- Closes the side opening of a gear reducer's box and carries one bearing of the output hub.
- Datum: output axis and the box's mid-plane, mm, outward positive.
- Box: 70 H7 bore, 9 deep from a face at 25; four M5 tapped holes on a 79 circle at 0, 90, 180 and 270 degrees; room 88.6 across round the cover.
- Bearing 30 x 55 x 13 starts at 16.5. Behind it lies a 0.3 shim, with 0.04 of play.
- Lip seal 30 x 52 x 7 runs on the hub, which ends at 39.
- The customer's machine may bolt here: flat face at 36.5, 60 h8 spigot up to 39, four M6 on a 75 circle at 45 degrees. It then takes 40 N m of reaction.
- Bearing load: 3.4 kN radial, about 150 N axial.
- Oil inside, dust outside, hall at up to 40 °C.
- 30,000 a year.

This cover is a bearing housing as much as a lid, so its spigot and bearing seat must share one axis. I die-cast it in A380 and turn the inside, then mill the outer face.

The spigot is 69.96 in the 70 bore and 8.5 long. It takes the 3.4 kN radially. If a machine bolts on, the four M5 screws pass its 40 N m by clamping: 40,000 / 39.5 / 4 = about 250 N each. An O-ring of 67 x 2 sits in its groove, squeezed from 2 to 1.5 mm.

Between bearing seat and spigot the metal would be 7.5 thick and prone to pores. Eight arc pockets split it into two thin walls.

The bearing seat ends at 29.84, which leaves the 0.04 play behind the shim. A shoulder 49 across separates it from the seal.

Outside, four solid lobes take the M6 threads, tapped 8 deep. Between them, hollows let the M5 heads sit at 28.5, with their tops 3 below the mounting face.

CAD program (build123d, mm):

```python
"""Side cover."""

from math import cos, radians, sin, tan
from build123d import *

DRAFT, STOCK, WALL, BLEND, EDGE = 1.5, 0.5, 3, 0.8, 0.6  # the last two round roots and crests
SLOPE = tan(radians(DRAFT))
PLAY = 0.04
LEAD_IN = 0.5
GROOVE_WIDTH = 1.35
RAMP_ANGLE = 20
RAMP = 1.2
DRILL_POINT = 140
HALF = 50
SIDE, SPIGOT_D, HUB_END = 36.5, 60, 39
SIDE_CIRCLE = 75
SIDE_THREAD = dict(d=6, pitch=1, tapped=8, drilled=9.5)
SCREW_HOLE = 5.5
SCREW_SEAT = 10
STAR_R = 43
SCALLOP_R = 15
SCALLOP_AT = 50
STAR_WALL = 1.6
STAR_LOBE = 9
OUT_BEARING, OUT_SEAL = (30, 55, 13), (30, 52, 7)  # 6006
HUB_SHOULDER, ABUTMENT_D = 16.5, 49
OUT_SHIM = (45, 55, 0.3)  # DIN 988, picked to set the wheel's end float
OUT_JOURNAL_END = HUB_SHOULDER + OUT_BEARING[2]
OUT_SEAT = OUT_JOURNAL_END + OUT_SHIM[2] + PLAY
OUT_SEAL_AT = HUB_END - LEAD_IN - OUT_SEAL[2]
OPENING_D, COVER_D, COVER_FACE, COVER_CIRCLE = 70, 88, 25, 79
COVER_SPIGOT, SAVER_R, SAVER_W = COVER_FACE - HUB_SHOULDER, 30.6, 2.4
COVER_TOP = COVER_FACE + 3.5  # under the screw heads
COVER_RING = (67, 2)  # O-ring


def polar(r, angle):
    return r * cos(radians(angle)), r * sin(radians(angle))


def circle_of(d, count, start=0):
    return [polar(d / 2, start + k * 360 / count) for k in range(count)]


SIDE_HOLES = circle_of(SIDE_CIRCLE, 4, 45)
COVER_HOLES = circle_of(COVER_CIRCLE, 4)


def turned(outline, axis=Plane.XY):
    """The solid that an outline of (radius, height) sweeps about a plane's normal; a third number rounds that corner."""
    with BuildPart() as body:
        with BuildSketch(Plane.XZ) as section:
            Polygon(*[corner[:2] for corner in outline], align=None)
            for r, z, radius in (corner for corner in outline if len(corner) == 3):
                fillet(section.vertices().sort_by_distance((r, z))[0], radius)
        revolve(axis=Axis.Z)
    return axis * body.part


def ring(bore, outside, width, at=0, axis=Plane.XY):
    return turned([(bore / 2, at), (outside / 2, at), (outside / 2, at + width), (bore / 2, at + width)], axis)


def flare(ramp):
    return ramp * tan(radians(RAMP_ANGLE))


def seat(d, mouth, floor, axis=Plane.XY, ramp=0):
    """The room of a bore with a chamfer at its mouth, or a ramp of that length for rubber."""
    wide, long = (flare(ramp), ramp) if ramp else (LEAD_IN, LEAD_IN)
    return turned([(0, mouth), (d / 2 + wide, mouth), (d / 2, mouth + (long if floor > mouth else -long)), (d / 2, floor), (0, floor)], axis)


def cored(d, floor, mouth, *blend):
    """Outline of the core for a bore, from its floor out, with stock and draft."""
    r = d / 2 - STOCK
    return [(r - abs(mouth - floor) * SLOPE / 2, floor, *blend), (r + abs(mouth - floor) * SLOPE / 2, mouth)]


def tapped_hole(d, pitch, tapped, drilled):
    core = (d - pitch) / 2
    tip = drilled + core / tan(radians(DRILL_POINT / 2))
    return turned([(0, 0), (d / 2, 0), (d / 2, -tapped), (core, -tapped), (core, -drilled), (0, -tip)])


def core_pin(thread, floor, mouth):
    """The tapered lead that is cast where a hole will be tapped."""
    return turned([(0, floor), *cored(thread["d"] - thread["pitch"], floor, mouth, BLEND), (0, mouth)])


def drafted(sketch, plane, height, angle=DRAFT, blend=0):
    """A sketch raised from a plane, narrowing as it rises, its far edges rounded."""
    with BuildPart() as body:
        for face in sketch.faces():
            with BuildPart() as one:
                extrude(face, height, dir=(0, 0, 1))
                draft(one.faces().sort_by(Axis.Z)[1:-1], Plane.XY, angle)
                if blend:
                    fillet(one.edges().group_by(Axis.Z)[-1], blend)
    return plane * body.part


def star_boss(base, floor, open_lobes, open_at):
    """The scalloped side face as cast: four solid lobes, four hollow ones and the spigot."""
    with BuildSketch() as star:
        Circle(STAR_R)
        with PolarLocations(SCALLOP_AT, 8, 22.5):
            Circle(SCALLOP_R, mode=Mode.SUBTRACT)
        fillet([v for v in star.vertices() if abs(v.Y) > 1], WALL)
    with BuildSketch() as hollows:
        offset(star.sketch, -STAR_WALL)
        Circle(SPIGOT_D / 2 + STOCK, mode=Mode.SUBTRACT)
        with PolarLocations(SIDE_CIRCLE / 2, 4, 45):
            Rectangle(SCALLOP_R * 2, STAR_LOBE, mode=Mode.SUBTRACT)
        fillet([v for v in hollows.vertices() if abs(abs(v.X) - abs(v.Y)) < STAR_LOBE], 1.1)
    with BuildPart() as boss:
        add([drafted(star.sketch, Plane.XY.offset(base), SIDE + STOCK - base), ring(0, 2 * (STAR_R + 1), -1, base)])
        fillet([e for e in boss.edges().filter_by_position(Axis.Z, base - 0.01, base + 0.01) if e.radius < STAR_R + 0.5], BLEND)
        down = Plane((0, 0, SIDE + STOCK), x_dir=(0, 1, 0), z_dir=(0, 0, -1))
        add(drafted(hollows.sketch, down, SIDE + STOCK - floor, blend=EDGE), mode=Mode.SUBTRACT)
        with BuildSketch(down), PolarLocations(open_at, open_lobes):
            Rectangle(STAR_LOBE, 2 * STAR_LOBE, align=(Align.MIN, Align.CENTER))
        extrude(amount=SIDE + STOCK - floor, taper=DRAFT, mode=Mode.SUBTRACT)
        with BuildSketch(Plane.XY.offset(SIDE)):
            Circle(SPIGOT_D / 2 + STOCK - 0.1)
        extrude(amount=HUB_END + STOCK - SIDE, taper=DRAFT)
        with Locations(*SIDE_HOLES):
            add(core_pin(SIDE_THREAD, base - STOCK, SIDE + STOCK), mode=Mode.SUBTRACT)
    return boss.part


def bearing_core():
    floor, mouth = OUT_SEAT - STOCK, HUB_SHOULDER - STOCK
    return turned([(0, floor), *cored(OUT_BEARING[1], floor, mouth, BLEND), (0, mouth)])


def seal_core(axis=Plane.XY):
    return turned([(0, OUT_SEAT - STOCK), (ABUTMENT_D / 2 - 0.2, OUT_SEAT - STOCK), (ABUTMENT_D / 2, OUT_SEAL_AT + STOCK),
                   *cored(OUT_SEAL[1], OUT_SEAL_AT + STOCK, HUB_END + STOCK, STOCK), (0, HUB_END + STOCK)], axis)


def spigot_cut(d, face, length, o_ring):
    """What the lathe takes off round a spigot that points down from a face, with its O-ring groove."""
    r, tip, root = (d - PLAY) / 2, face - length, o_ring[0] / 2
    high, low = (face - (length + side * GROOVE_WIDTH * o_ring[1]) / 2 for side in (-1, 1))
    return turned([(HALF, face), (r, face), (r, high), (root, high), (root, low), (r, low),
                   (r, tip + LEAD_IN), (r - LEAD_IN, tip), (HALF, tip)])


def cover_casting():
    top, back, tip, r = COVER_TOP + STOCK, COVER_FACE - STOCK, HUB_SHOULDER - STOCK, OPENING_D / 2 + STOCK
    with BuildSketch() as savers:  # pockets that keep the spigot's wall even
        for angle in range(0, 360, 45):
            SlotArc(Edge.make_circle(SAVER_R, start_angle=angle - 17, end_angle=angle + 17), SAVER_W)
    with BuildPart() as casting:
        add([star_boss(top, top, len(COVER_HOLES), COVER_CIRCLE / 2 - WALL), ring(0, 2 * HALF, top - tip, tip)])
        add(turned([(0, HALF), (COVER_D / 2 - (HALF - back) * SLOPE, HALF), (COVER_D / 2, back), (r + 0.2, back, BLEND), (r - 0.1, tip), (0, tip)]), mode=Mode.INTERSECT)
        add([seal_core(), bearing_core(), drafted(savers.sketch, Plane.XY.offset(tip), COVER_SPIGOT - 1, blend=EDGE)], mode=Mode.SUBTRACT)
    return casting.part


with BuildPart() as cover:
    add(cover_casting())
    add(ring(0, 2 * HALF, HUB_END - HUB_SHOULDER, HUB_SHOULDER), mode=Mode.INTERSECT)
    add([spigot_cut(OPENING_D, COVER_FACE, COVER_SPIGOT, COVER_RING), seat(OUT_BEARING[1], HUB_SHOULDER, OUT_SEAT),
         ring(SPIGOT_D, 2 * HALF, WALL, SIDE), seat(OUT_SEAL[1], HUB_END, OUT_SEAL_AT, ramp=RAMP)], mode=Mode.SUBTRACT)
    with Locations((0, 0, SIDE)), Locations(*SIDE_HOLES):
        add(tapped_hole(**SIDE_THREAD), mode=Mode.SUBTRACT)
    with Locations((0, 0, SIDE)), Locations(*COVER_HOLES):
        CounterBoreHole(SCREW_HOLE / 2, SCREW_SEAT / 2, SIDE - COVER_TOP)

result = cover.part
```
